Switchgear for a hydraulic handling machine is wired on a bench and then put into its cabinet in one piece. This part carries it all. Positions are (across, up) from its middle, in mm.

- The cabinet's opening is 356 × 550 mm, and the loaded part goes in straight through it. The opening's middle is at (0, 19).
- Four posts in the cabinet have M6 threads at (±155, ±230).
- Three mounting rails, 320 mm long, lie at heights 183, 53 and −152. Each takes M4 screws at ±150.
- A circuit board stands on four M3 spacers at (±60, −19) and (±60, −85). Their studs are 6 mm long.
- Devices and rails weigh about 5 kg, and the machine travels over workshop floors.
- The back can't be reached once it is fitted.
- The metal must conduct to earth. Two a year.

Since the back is out of reach, every screw needs its thread in the panel itself. That sets the thickness: 4 mm gives an M4 screw nearly six turns and an M3 eight. It also keeps 5 kg of devices from shaking on four posts.

I laser-cut it from S235, then drill and tap it. Zinc plating protects it and still conducts, where paint would insulate.

The size is 350 × 500 mm with 5 mm corners. It passes the opening with 3 mm on each side, 6 mm below and 44 mm above.

Four 6.6 mm holes take the M6 screws into the posts. There are six M4 threads for the rails and four M3 for the board's spacers, whose studs stand 2 mm out at the back. Nothing is folded, so the rails lie flat anywhere on it.

CAD program (build123d, mm):

```python
"""Mounting panel."""

from build123d import *

SIDE_X = 330
SIDE_T = 10
CABINET_X = SIDE_X + SIDE_T
CABINET_W = 400
CABINET_MID = CABINET_X + CABINET_W / 2
PANEL_W, PANEL_H, PANEL_T, PANEL_Z, PANEL_POSTS = 350, 500, 4, 712, [(a, b) for a in (-155, 155) for b in (-230, 230)]
DIN_Z = (895, 765, 560)
DIN_SCREW_X = (-150, 150)
BOARD_AT = (540, 660)
BOARD_HOLES = [(a, b) for a in (-60, 60) for b in (-33, 33)]
CUT = Mode.SUBTRACT
CLEAR = {3: 3.4, 4: 4.5, 5: 5.5, 6: 6.6, 8: 9, 10: 11, 12: 13.5, 16: 17.5}


def holes(d, points):
    with Locations(*points):
        Circle(d / 2, mode=CUT)


with BuildPart() as panel:
    with BuildSketch():
        RectangleRounded(PANEL_W, PANEL_H, 5)
        holes(CLEAR[6], PANEL_POSTS)
        holes(4, [(x, z - PANEL_Z) for x in DIN_SCREW_X for z in DIN_Z])  # M4
        holes(3, [(BOARD_AT[0] - CABINET_MID + a, BOARD_AT[1] - PANEL_Z + b) for a, b in BOARD_HOLES])  # M3
    extrude(amount=PANEL_T)

result = panel.part
```
